Three nested coil springs in a barrel of 286 mm bore balance a robot's arm, and this part passes their push to the rod that runs through them. Measured from the rod's rear end, the rod has an M30 × 2 thread for 32 mm and a 50 mm shoulder at 38 mm. The outer spring (270 mm outside, 220 inside) and the middle one (210 and 170) bear at 20 mm, the core spring (156 and 126) at 26 mm. At full stroke they push with 15, 10 and 5.5 kN; the load never reverses. The barrel's cap comes within 2.4 mm of the rod's rear end, so nothing may stand out behind it. It runs dry and enclosed, and 800 are needed yearly.

All 30.5 kN arrive on rings far from the rod, so the part is a disc that thickens toward its middle. The rim is 276 mm across and 20 mm thick, which leaves 5 mm to the barrel all round; the rod does the guiding, not the disc.

Two steps of 6 mm do double duty. The first, 166 mm across, centres the middle spring with 2 mm to spare and carries the core spring at its height. The second, 122 mm, centres the core spring. A 64 mm hub ends at 38 mm, where the rod's shoulder seats on it.

Taken as a strip in bending, the disc sees about 64 MPa at the foot of the hub, which C45 carries without heat treatment. Everything is round, so it is turned, and the M30 × 2 thread goes right through. The rear face is flat and flush with the rod's end.

The model, in FreeCAD:

```python
"""Piston."""

import FreeCAD as App
import Part
from FreeCAD import Vector

EDGE = 0.5
ROD_THREAD = 30
PISTON_D, PISTON_T, PISTON_HUB = 276, 20, 38
PISTON_STEP = 6
INNER_SPIGOT = 166
CORE_SPIGOT = 122


def turned(points):
    """Revolves corners (radius, height) about the Z axis."""
    corners = [Vector(r, 0, z) for r, z in points]
    section = Part.Face(Part.makePolygon(corners + corners[:1]))
    return section.revolve(Vector(0, 0, 0), Vector(0, 0, 1), 360)


def steps(start, *stages):
    """The corners (radius, z) of stages (diameter, up to z)."""
    corners = []
    for d, end in stages:
        corners += [(d / 2, start), (d / 2, end)]
        start = end
    return corners


def chamfered(outside, inside):
    """A turned piece's outside and bore, each from its low end up, with the square outer corners broken."""
    loop, broken = [Vector(r, z, 0) for r, z in outside + inside[::-1]], []
    for k, here in enumerate(loop):
        back, on = loop[k - 1] - here, loop[(k + 1) % len(loop)] - here
        square = abs(back.dot(on)) < 1e-6 and on.cross(back).z > 0 and min(back.Length, on.Length) > 2.5 * EDGE
        if square:
            points = [here + back * (EDGE / back.Length), here + on * (EDGE / on.Length)]
        else:
            points = [here]
        broken += [(p.x, p.y) for p in points]
    return broken


def lathe(outside, inside):
    return turned(chamfered(outside, inside))


PISTON = (
    steps(0, (PISTON_D, PISTON_T), (INNER_SPIGOT, PISTON_T + PISTON_STEP), (CORE_SPIGOT, PISTON_T + 2 * PISTON_STEP), (64, PISTON_HUB)),
    steps(0, (ROD_THREAD, PISTON_HUB)),
)

piston = lathe(*PISTON)

result = piston
Part.show(result)
```
